- Removable guard on the round base of a palletizing robot. Behind it lie the moving cable loop, its clamps, an earth screw and the screws of the base gearbox.
- Datum: the base's vertical axis and floor; angles run anticlockwise from the rear.
- The base offers M6 threads at radius 423: at 32°, 74° and 117°, 85 mm up; and at 32° and 117°, 262 mm up. Its seats there lie at a radius of 422.5 to 423.
- Free room: from 25.9° (rear wall) to 120.2° (fixed guard). Below, anchor lugs end 70 mm above the floor; above, the turning column starts at 284 mm.
- No load but handling and knocks. Dust and hosing; the room behind is drained, not sealed.
- 400 a year.

The hatch has to follow a cylinder, come off with few screws and stay clear of the turning column. A strip of 2.5 mm DC01 sheet, laser cut and rolled to an inner radius of 423, does that without a tool of its own. It is then painted black, as bare DC01 would rust under the hose.

It runs from 26° to 119.8° and from 72 to 281 mm high. That leaves 2 mm over the anchor lugs and 3 mm under the column, while nearly the whole space between the outer screws opens at once.

A rolled strip never comes out at exactly its radius, so its holes wander round the circumference. The five holes are therefore slots, 13 × 6.6, lying that way: an M6 screw finds its thread with about 3 mm of error to either side. The edges are broken by 0.25 mm, as hands hold them at every service.

The model, in FreeCAD:

```python
"""Drum hatch."""

import math
import FreeCAD as App
import Part
from FreeCAD import Vector

Z = Vector(0, 0, 1)
CLEARANCE = {3: 3.4, 4: 4.5, 5: 5.5, 6: 6.6, 8: 9, 10: 11, 12: 13.5, 16: 17.5}
SHEET_BREAK = 0.25
DRUM_R, DRUM_T, DRUM_Z, DRUM_TOP, DRUM_OPEN = 423, 2.5, 72, 281, 26
DRUM_JOINT = 120
DRUM_SLOT = 13
DRUM_LOW, DRUM_HIGH = 85, 262  # heights of the screws
# angles of its edges and screws
DRUM_HATCH = {"start": DRUM_OPEN, "end": DRUM_JOINT - 0.2, "low": (32, 74, DRUM_JOINT - 3)}


def polar(r, angle, z=0.0):
    return Vector(r * math.cos(math.radians(angle)), r * math.sin(math.radians(angle)), z)


DRUM_HATCH_SCREWS = [(a, z)
                     for z, angles in ((DRUM_LOW, DRUM_HATCH["low"]),
                                       (DRUM_HIGH, (DRUM_HATCH["low"][0], DRUM_HATCH["low"][-1])))
                     for a in angles]


def slot(angle, z):
    """A slot along the drum's circumference, cut radially through the sheet."""
    r = CLEARANCE[6] / 2
    h = DRUM_SLOT / 2 - r
    x = DRUM_R - 2 * DRUM_T
    wire = Part.Wire([
        Part.LineSegment(Vector(x, -h, -r), Vector(x, h, -r)).toShape(),
        Part.Arc(Vector(x, h, -r), Vector(x, h + r, 0), Vector(x, h, r)).toShape(),
        Part.LineSegment(Vector(x, h, r), Vector(x, -h, r)).toShape(),
        Part.Arc(Vector(x, -h, r), Vector(x, -h - r, 0), Vector(x, -h, -r)).toShape(),
    ])
    tool = Part.Face(wire).extrude(Vector(4 * DRUM_T, 0, 0))
    tool.Placement = App.Placement(Vector(0, 0, z), App.Rotation(Z, angle))
    return tool


def drum_sheet(sheet, holes):
    start = sheet["start"]
    corners = [
        polar(DRUM_R, start, DRUM_Z),
        polar(DRUM_R + DRUM_T, start, DRUM_Z),
        polar(DRUM_R + DRUM_T, start, DRUM_TOP),
        polar(DRUM_R, start, DRUM_TOP),
    ]
    profile = Part.Face(Part.makePolygon(corners + corners[:1]))
    part = profile.revolve(Vector(0, 0, 0), Z, sheet["end"] - start)
    part = part.makeChamfer(SHEET_BREAK, part.Edges)
    return part.cut([slot(angle, z) for angle, z in holes])


def make_drum_hatch():
    """Opens the way to the cable loop, its clamps, the earth screw and the screws of the axis 1 reducer's case."""
    return drum_sheet(DRUM_HATCH, DRUM_HATCH_SCREWS)


result = make_drum_hatch()
Part.show(result)
```
